A lift's nest takes microplates of 127.76 x 85.48 mm, with a flange 2.41 mm high, from a stack and carries them to a gripper that may place them no more than 0.5 mm off; 500 nests are needed a year. The plates arrive up to 0.5 mm off lengthways and 1 mm across, the stack weighs 50 N, and the nest stands on a 24 mm ram in its middle, which has two M3 threads 8.8 mm to either side along the plate, and on two 8 mm rods, 31 mm to either side across the plate, with an 8 mm lead screw that pokes 4 mm above its underside when down and must stay dry under spills and ethanol. Rising 53.5 mm, it passes pawls 62.2 mm from the middle at both ends, within 27.5 mm of the centre line, and ledges, hooks and the magazine's sides 43.75 mm from the middle along both sides, within 57 mm of centre; at the corners it has 69 x 47 mm from the middle.

How well a plate is placed begins here, so the locating faces are milled from one 6061 plate and hard-anodised against the rubbing of plates.

Eight posts, two at each corner, enclose 128.4 x 86.2 mm. This leaves a plate 0.32 mm of play each way lengthways and 0.36 mm each way across, within the 0.5 mm allowed. Lead-ins of 1.5 mm at 45 degrees catch a plate up to 1.8 mm off, more than the 1 mm by which it may arrive. The posts are 4 mm high, so their straight part, 2.5 mm, covers the flange.

Only the corners reach out to 135 x 92.8 mm. The ends are cut back over 64 mm, 2 mm clear of the pawls, and the sides over 116 mm, 1.65 mm clear of the magazine.

The base is 6 mm thick: a 4.5 mm pocket for the screw's tip, and 1.5 mm left closed above it against spills. The rods' screws have 4.5 mm holes, so the rods settle in their bushes before they are tightened. The heads are sunk below the plate.

The model, in FreeCAD:

```python
"""Nest, about its middle, with x along the plate. Heights count from the bench, with the lift down: the underside is at 119."""

import FreeCAD as App
import Part
from FreeCAD import Vector

BOTH = (-1, 1)
SILL_HALF = 57
LIFT_ROD_Y = 31
NEST_Z0, NEST_Z1, NEST_POST, LEAD_IN = 119, 125, 4, 1.5
NEST_L, NEST_W, END_POST, SIDE_POST = 128.4, 86.2, (32, 39), (SILL_HALF + 1, 61.5)  # SBS nest; where its posts begin and end
NEST_SINK = (8.5, 2.5)  # counterbores: the guide rods float on their screws until these are tightened
RAM_SCREW_X = 8.8
CLEARANCE = {3: 3.4, 4: 4.5}


def pin(d, z0, z1, x=0, y=0):
    return Part.makeCylinder(d / 2, z1 - z0, Vector(x, y, z0))


def notch(length, width, radius, x, y):
    """A block through the plate, centred on x and y, with rounded upright edges."""
    block = Part.makeBox(length, width, NEST_Z1 - NEST_Z0, Vector(x - length / 2, y - width / 2, NEST_Z0))
    return block.makeFillet(radius, [e for e in block.Edges if e.BoundBox.ZLength > 1])


def prism(points, way):
    return Part.Face(Part.makePolygon(points + points[:1])).extrude(way)


def post(inner, top):
    return [(inner, NEST_Z1), (inner + 3.3, NEST_Z1), (inner + 3.3, top), (inner + LEAD_IN, top), (inner, top - LEAD_IN)]


x, y, top = NEST_L / 2, NEST_W / 2, NEST_Z1 + NEST_POST
nest = Part.makeBox(2 * x + 6.6, 2 * y + 6.6, NEST_Z1 - NEST_Z0, Vector(-x - 3.3, -y - 3.3, NEST_Z0))
for i in BOTH:
    nest = nest.cut(notch(20, 2 * END_POST[0], 4, i * (x + 6), 0))  # passes the pawls
    nest = nest.cut(notch(2 * SIDE_POST[0], 20, 3, 0, i * (y + 9)))  # passes sills and hooks

posts = []
for i in BOTH:  # two posts at each corner, with lead-ins of 45 degrees
    for j in BOTH:
        posts.append(prism([Vector(i * u, j * END_POST[0], z) for u, z in post(x, top)],
                           Vector(0, j * (END_POST[1] - END_POST[0]), 0)))
        posts.append(prism([Vector(i * SIDE_POST[0], j * u, z) for u, z in post(y, top)],
                           Vector(i * (SIDE_POST[1] - SIDE_POST[0]), 0, 0)))
nest = nest.multiFuse(posts).removeSplitter()

nest = nest.cut(pin(9, NEST_Z0, NEST_Z1 - 1.5))  # takes the lead screw's tip; blind, so that no spill gets in
head = 1.12 * 3  # radius and depth of the ram screws' countersinks
for i in BOTH:
    # Nest screw
    nest = nest.cut(pin(NEST_SINK[0], NEST_Z1 - NEST_SINK[1], NEST_Z1, 0, i * LIFT_ROD_Y))
    nest = nest.cut(pin(CLEARANCE[4], NEST_Z0 - 1, NEST_Z1, 0, i * LIFT_ROD_Y))
    # Ram screw
    nest = nest.cut(pin(CLEARANCE[3], NEST_Z0 - 1, NEST_Z1, i * RAM_SCREW_X))
    nest = nest.cut(Part.makeCone(0, head, head, Vector(i * RAM_SCREW_X, 0, NEST_Z1 - head)))

result = nest
Part.show(result)
```
